A flat electric heater lies under the plate of a laboratory hotplate, at up to 520 °C. Below it is a metal backing that should stay much cooler. Your part fills the space between them. It holds back the heat and also presses the thin heater evenly against the plate, through years of heating and cooling.

When the stack is screwed up, the space is 4.75 mm high. The plate's skirt limits it at radius 64 mm. From the plate's centre, bosses 8 mm wide reach in from the skirt to radius 54.5 mm at 0°, 30°, 90°, 150°, 210°, 270° and 330°. Two ceramic tubes, 7 mm across, come up at x = -46.5, y = ±5.5. Sensor leads need a 6 mm passage at x = 43, y = 0. We use 10,000 a year, one per unit.

The part has to insulate and act as a spring at 520 °C. Ceramic-fibre felt does both and is good to 1,200 °C. A rigid board would insulate too, but would press only on the high spots of the heater.

I make it 6 mm thick. In the 4.75 mm space it is squeezed by 1.25 mm, about a fifth, and so it keeps pressing while the metal parts around it grow and shrink.

It is a plain disc, 124 mm across, cut in one stroke on a steel-rule die. Notches 9 mm wide clear the bosses. The two tube holes are 7.5 mm, close enough to leave little open gap, with 3.5 mm of felt between them. The lead hole is 6 mm.

CAD program (build123d, mm):

```python
"""Insulation."""

import math
from build123d import *

PACK_D = 124
BOSS_R = 58.5
CLAMPS = (30, 90, 150, 210, 270, 330)
EARTH = (0,)
PAD_T = 6
NOTCH_W = 9
LEADS_X = 43
LEADS_D = 6
TUBES = [(-46.5, -5.5), (-46.5, 5.5)]
TUBE_D = 7
d = PACK_D
thickness = PAD_T
notches = CLAMPS + EARTH
holes = [(TUBES, TUBE_D + 0.5)]

with BuildPart() as disc:
    with BuildSketch() as outline:
        Circle(d / 2)
        with Locations(*[Rot(0, 0, a) * Pos(BOSS_R + 5, 0) for a in notches]):
            SlotCenterToCenter(10, NOTCH_W, mode=Mode.SUBTRACT)
        fillet(outline.vertices().filter_by(lambda v: math.hypot(v.X, v.Y) > d / 2 - 0.01), 1)
        for places, hole in (([(LEADS_X, 0)], LEADS_D), *holes):
            with Locations(*places):
                Circle(hole / 2, mode=Mode.SUBTRACT)
    extrude(amount=thickness)

result = disc.part
```
